A robot vacuum cleaner's left drive wheel hangs on a swinging gear case. This piece closes the case and carries its outboard pivot.

Datum: pivot axis, on the case's joint face.
- Case edge: arcs of 31 mm diameter at the pivot and 44 mm at the axle, 57.2 forward, joined by tangents.
- 1.8 mm pilot holes: 12 forward, 14.2 up and down; 44 forward, 17.7 up and down.
- 2 mm gear pins, 14.5 and 34 forward, ending 1 mm outboard.
- Axle bearing 4 x 9 x 4, directly inboard of the face: 35 N radial.
- Pivot bore 8.3 mm, in a wall 4.5 to 6.9 outboard.
- A spring hooks on 6 behind and 29.5 up, pulling 17.5 N forward, inside a slot from 0.6 inboard to 2.6 outboard. The slot's front end, 10.3 forward and 23 to 25.4 up, must stop the wheel's drop at 25 degrees.
- Something 11.4 behind and 26.1 up while the wheel is raised, reaching 6.5 inboard, must press a switch at the end of a 25-degree drop, when it stands 0.7 forward and 28.5 up.

Gears are greased; dust outside. 100,000 yearly.

Pivot, bearing seat, pin supports, spring eye and switch finger must keep their places to each other, so I mould them as one piece in ABS.

The base is a 2 mm plate with the outline of the case and four 2.5 mm screw holes. On it stands an 8 mm trunnion, 5 mm long, which passes right through the pivot wall. An 11 mm collar stops 0.3 mm short of that wall, and a core hole keeps the trunnion from sinking.

Inboard, a 12.6 mm boss holds the bearing in a bore of 8.98 mm. A relief of 6.4 mm keeps the inner ring free. Blind holes of 2.05 mm steady the gear pins, with a small boss round the one at 34 mm.

The spring's lug lies in the plate's own plane, so it fits the slot with 0.6 mm on each side. Its front edge meets the slot's front end and stops the drop. At its root it is about 11 mm wide: 17.5 N × 14.6 mm on 2 × 11²/6 mm³ gives 6 MPa. A 3.6 mm finger beside it presses the switch.

The model, in build123d:

```python
"""Left gear cover, mirrored from the right one. x points forward, y down and z outboard; the pivot axis is at x = y = 0, the case's joint face at z = 14."""

import math
from build123d import *

WALL = 2
DRAFT, LEAST_DRAFT = 0.7, 0.55
SMALL_CLEAR = 2.5
ARM_X = 128
ARM_H = 14
PINION, FIRST_WHEEL = (0.5, 12, 0.3), (0.5, 46, -0.3)  # module, teeth, profile shift
SECOND_PINION, SECOND_WHEEL = (0.6, 13, 0.3), (0.6, 52, -0.3)
THIRD_PINION, THIRD_WHEEL = (0.8, 12, 0.3), (0.8, 46, -0.3)
WHEEL_TRAIN = [(PINION, FIRST_WHEEL), (SECOND_PINION, SECOND_WHEEL), (THIRD_PINION, THIRD_WHEEL)]
ARM_ENDS_D = (31, 44)
ARM_SCREWS = [(12, 14.2), (12, -14.2), (44, 17.7), (44, -17.7)]
TRUNNION_D = 8
LUG_AT = (-6, 29.5)
HOOD_X = (107, 146.5)
TRIP_R, TRIP_ANGLE, TRIP_D, TRIP_L = 28.5, 113.5, 3.6, 6.5  # a finger on the lug meets the switch in the last 3 mm of the drop
GEAR_PIN_D = 2


def discs(diameter, *places):
    with BuildSketch() as sketch:
        with Locations(*(places or [(0, 0)])):
            Circle(diameter / 2)
    return sketch.sketch


def link(x0, d0, x1, d1):
    """Two circles on the x axis, joined by their tangents."""
    sine = (d0 - d1) / 2 / (x1 - x0)
    side = [(x + d / 2 * sine, d / 2 * math.sqrt(1 - sine**2)) for x, d in ((x0, d0), (x1, d1))]
    with BuildSketch() as sketch:
        with BuildLine():
            Line(*side)
            ThreePointArc(side[1], (x1 + d1 / 2, 0), (side[1][0], -side[1][1]))
            Line(*[(x, -y) for x, y in side])
            ThreePointArc(side[0], (x0 - d0 / 2, 0), (side[0][0], -side[0][1]))
        make_face()
    return sketch.sketch


def polar(radius, angle):
    return radius * math.cos(math.radians(angle)), radius * math.sin(math.radians(angle))


def shafts(train):
    """Where the shafts of a straight gear train lie, from the motor on."""
    places = [0]
    for (module, small, _), (_, large, _) in train:
        places.append(places[-1] + module * (small + large) / 2)
    return places


WHEEL_SHAFTS = shafts(WHEEL_TRAIN)
ARM_L = WHEEL_SHAFTS[-1]


def drafted(sketches, start, end, draft=DRAFT, on=Plane.XY):
    """Sketches extruded from one level to another, narrowing by the draft on the way."""
    way, bodies = math.copysign(1, end - start), []
    for sketch in sketches if isinstance(sketches, list) else [sketches]:
        for face in sketch.faces():
            body = extrude(face, abs(end - start), dir=(0, 0, way), mode=Mode.PRIVATE).solid()
            if draft:
                sides = [f for f in body.faces() if abs(f.normal_at().Z) < 0.01]
                body = body.draft(sides, Plane((0, 0, 0), z_dir=(0, 0, way)), draft)
            bodies.append(on.location * Pos(0, 0, start) * body)
    return bodies


def rise(sketches, start, end, draft=DRAFT, on=Plane.XY):
    """Adds a wall, rib or boss that grows from start to end."""
    add(drafted(sketches, start, end, draft, on))


def sink(sketches, start, end, draft=DRAFT, on=Plane.XY):
    """Cuts a pocket that is open at start and ends at end."""
    add(drafted(sketches, start, end, draft, on), mode=Mode.SUBTRACT)


def bore(diameter, places, start, end, on=Plane.XY):
    sink(discs(diameter, *places), start, end, 0, on)


def core_out(diameter, places, start, end):
    """A deep hole, with the least draft that frees its pin."""
    sink(discs(diameter, *places), start, end, LEAST_DRAFT)


def arm_outline(grow=0):
    return link(0, ARM_ENDS_D[0] + 2 * grow, ARM_L, ARM_ENDS_D[1] + 2 * grow)


def make_right_gear_cover():
    top = ARM_H + WALL
    lug = Rot(0, 0, math.degrees(math.atan2(LUG_AT[1], LUG_AT[0]))) * link(8, 13, math.hypot(*LUG_AT), 7) + Rot(0, 0, TRIP_ANGLE) * link(8, 11, TRIP_R, TRIP_D + 1.4)
    with BuildPart() as cover:
        rise(arm_outline(), ARM_H, top, 0)
        rise(lug - arm_outline(-1), ARM_H, top, 0)
        rise(discs(TRIP_D, polar(TRIP_R, TRIP_ANGLE)), ARM_H, ARM_H - TRIP_L)
        rise(discs(TRUNNION_D), top, top + 5)
        rise(discs(TRUNNION_D + 3), top, HOOD_X[1] - ARM_X - 0.3, 0)
        sink(discs(4.4), top + 5, top)
        rise(discs(5, (WHEEL_SHAFTS[2], 0)), ARM_H, ARM_H - 0.8, 0)
        rise(discs(12.6, (ARM_L, 0)), ARM_H, ARM_H - 4)
        core_out(8.98, [(ARM_L, 0)], ARM_H - 4, ARM_H)
        bore(6.4, [(ARM_L, 0)], ARM_H, ARM_H + 0.6)
        bore(GEAR_PIN_D + 0.05, [(x, 0) for x in WHEEL_SHAFTS[1:3]], ARM_H - 1, ARM_H + 1.1)
        bore(SMALL_CLEAR, ARM_SCREWS, ARM_H, top)
        bore(2.4, [LUG_AT], ARM_H, top)
    return cover.part


piece = make_right_gear_cover()
about = Plane.XZ

with BuildPart() as part:
    add(mirror(piece, about, mode=Mode.PRIVATE))

result = part.part
```
